This is the magnet of a holding brake. Powered, it pulls a 5.8 mm steel armature across a 0.2 mm gap against six springs; unpowered, the springs push the armature away. It centres on a 61.88 mm hub that holds the motor's rear bearing, and three M6 screws fix it from behind at 30, 150 and 270 degrees on a 118 mm circle. Three more M6 come from the front at 90, 210 and 330 degrees. The springs are 10 mm across and 18.5 mm long when fitted, 184 N each. The potted coil is a ring of 82.2 x 103.8 mm, 15 deep, whose leads leave to the rear at 90 degrees, 46.5 mm from the axis. Motor leads pass outside a 137 mm circle. Yearly need: 4,000.

The part carries magnetic flux and springs at once, so it is a solid ring of S235, which is soft magnetically and easy to cut. It is turned to 132 x 22 mm with a 62 H8 bore, then milled and tapped.

The coil's groove is 82 to 104 mm and 16 deep. Behind it 6 mm of steel remain, close to the armature's 5.8 mm, as both carry the same flux.

Springs and screws share the outer pole on the 118 mm circle, its exact middle. Six spring pockets alternate with six M6 holes every 30 degrees. The 10.5 mm pockets leave 1.75 mm of steel on both sides. They are 18.3 mm deep, so with the 0.2 mm gap each spring has its 18.5 mm. A 6 mm hole in the groove's floor lets out the leads. The zinc plating is masked where it would upset a fit.

CAD program (CadQuery, mm):

```python
"""Brake body."""

import math
import cadquery as cq

LEAD = 0.5
REAR_HUB_D = 62
BRAKE_D = 132
BRAKE_L = 22
BRAKE_CIRCLE = 118
BRAKE_COIL_IN, BRAKE_COIL_OUT, BRAKE_COIL_DEPTH = 82, 104, 16  # 690 ampere turns cold; hot and at 21.6 V the coil pulls the armature in across 0.33, the limit of wear
AIR_GAP = 0.2
SPRING_FITTED = 18.5
SPRING_POCKET = 10.5
BRAKE_LEAD_ANGLE = 90
BRAKE_LEAD_HOLE = 6


def polar(r, angle):
    return r * math.cos(math.radians(angle)), r * math.sin(math.radians(angle))


def circle_of(d, count, start=0):
    return [polar(d / 2, start + 360 * k / count) for k in range(count)]


BRAKE_SPRINGS = circle_of(BRAKE_CIRCLE, 6)
BRAKE_SLEEVES = circle_of(BRAKE_CIRCLE, 3, 90)
BRAKE_MOUNTS = circle_of(BRAKE_CIRCLE, 3, 30)
BRAKE_LEAD_AT = polar((BRAKE_COIL_IN + BRAKE_COIL_OUT) / 4, BRAKE_LEAD_ANGLE)


def ring(d, bore, length):
    return cq.Workplane("XY").circle(d / 2).circle(bore / 2).extrude(length)


SPRING_POCKET_DEPTH = SPRING_FITTED - AIR_GAP

body = (
    ring(BRAKE_D, REAR_HUB_D, BRAKE_L)
    .edges("%CIRCLE")
    .chamfer(LEAD)
    .cut(ring(BRAKE_COIL_OUT, BRAKE_COIL_IN, BRAKE_COIL_DEPTH))
    .pushPoints(BRAKE_SPRINGS)
    .circle(SPRING_POCKET / 2)
    .cutBlind(SPRING_POCKET_DEPTH)
    .pushPoints([BRAKE_LEAD_AT])
    .circle(BRAKE_LEAD_HOLE / 2)
    .cutBlind(BRAKE_L)
    .pushPoints(BRAKE_SLEEVES + BRAKE_MOUNTS)
    .circle(6 / 2)
    .cutBlind(BRAKE_L)
)

result = body
```
